We need the carrier that holds a ceramic ferrule in a spring-loaded fibre plug. Take the hub's front face as zero and measure toward the cable.

- Ferrule: 2.499 mm diameter, rear end at 2.5 with a 0.2 mm chamfer, pressed in. It must sit square and never turn.
- Housing: a 3.7 mm square pocket. Its front wall, with a 2.9 mm round hole, stops the hub at zero.
- Spring: 2.3 mm inside, 3.3 outside, pushing forward at 4.0 with 8 to 14 N.
- Rear body: a ring, 3.5 mm inside and 4.2 outside, with its face at 6.0. It must stop the hub after 2.0 mm of travel.
- Lead-in tube: soft, 1.5 mm outside, front end at 5.5, pressed in from behind.
- Fibre: 0.9 mm buffer, to be potted between ferrule and tube.

Indoor use, 500 matings, 200,000 a year.

A square that slides in the 3.7 mm pocket stops the ferrule from turning, so I start from 3.5 mm square bar in 303 stainless, sawn to slugs and turned from both ends. No flats need milling.

The square is 4.0 mm long. Its rear face carries the spring, and its corners, which reach beyond the 3.5 mm hole of the rear body, meet that ring after 2.0 mm. Behind it a 2.1 mm stem runs inside the spring to 8.0 mm.

The ferrule's seat is 2.485 mm, 0.014 tight, with an entry cone and a flat floor at 2.5 mm so that the ferrule seats squarely. A 1.1 mm bore follows for nearly 3 mm, where epoxy pots the buffer. The tube's seat is 1.4 mm, 0.1 tight on the soft tube and 2.5 deep, also with an entry cone. That leaves 0.35 mm of stem wall around it.

The model, in CadQuery:

```python
"""SC hub."""

from math import radians, tan
import cadquery as cq

BREAK = 0.2  # the front face's diameter is this much less than the square's width
SEAT_D, SEAT_DRILL, SEAT_STEP = 2.485, 2.35, 0.1  # press fit on a flat floor; the reamer ends within the ferrule's chamfer
LEAD, LEAD_SLOPE = 0.15, tan(radians(30))  # entry cones of press fits
POINT = tan(radians(31))  # of a 118 degree drill
SC_FERRULE_L = 10.5
SC_PROUD = 2.0
HUB_Z, HUB_AF, HUB_SQUARE, HUB_L, STEM_D = 6.0, 3.5, 4.0, 8.0, 2.1  # the square keys the ferrule
HUB_BORE, TUBE_SEAT_D, TUBE_SEAT = 1.1, 1.4, 2.5  # the buffer is potted in the bore, before the tube
HUB_SEAT = SC_FERRULE_L - SC_PROUD - HUB_Z


def seat_outline(depth, bore):
    """From the bore to the mouth of a ferrule's seat."""
    return [(bore / 2, depth), (SEAT_DRILL / 2, depth), (SEAT_DRILL / 2, depth - SEAT_STEP), (SEAT_D / 2, depth - SEAT_STEP),
            (SEAT_D / 2, LEAD / LEAD_SLOPE), (SEAT_D / 2 + LEAD, 0)]


face, stem, seat, bore, floor = (HUB_AF - BREAK) / 2, STEM_D / 2, TUBE_SEAT_D / 2, HUB_BORE / 2, HUB_L - TUBE_SEAT
hub = (
    cq.Workplane("XZ")
    .polyline([(face, 0), (face + 1, 1), (face + 1, HUB_SQUARE), (stem, HUB_SQUARE), (stem, HUB_L), (seat + LEAD, HUB_L),
               (seat, HUB_L - LEAD / LEAD_SLOPE), (seat, floor), (bore, floor - (seat - bore) * POINT), *seat_outline(HUB_SEAT, HUB_BORE)])
    .close()
    .revolve(360, (0, 0, 0), (0, 1, 0))
    .intersect(cq.Workplane("XY").box(HUB_AF, HUB_AF, HUB_L, centered=(True, True, False)))
)

result = hub
```
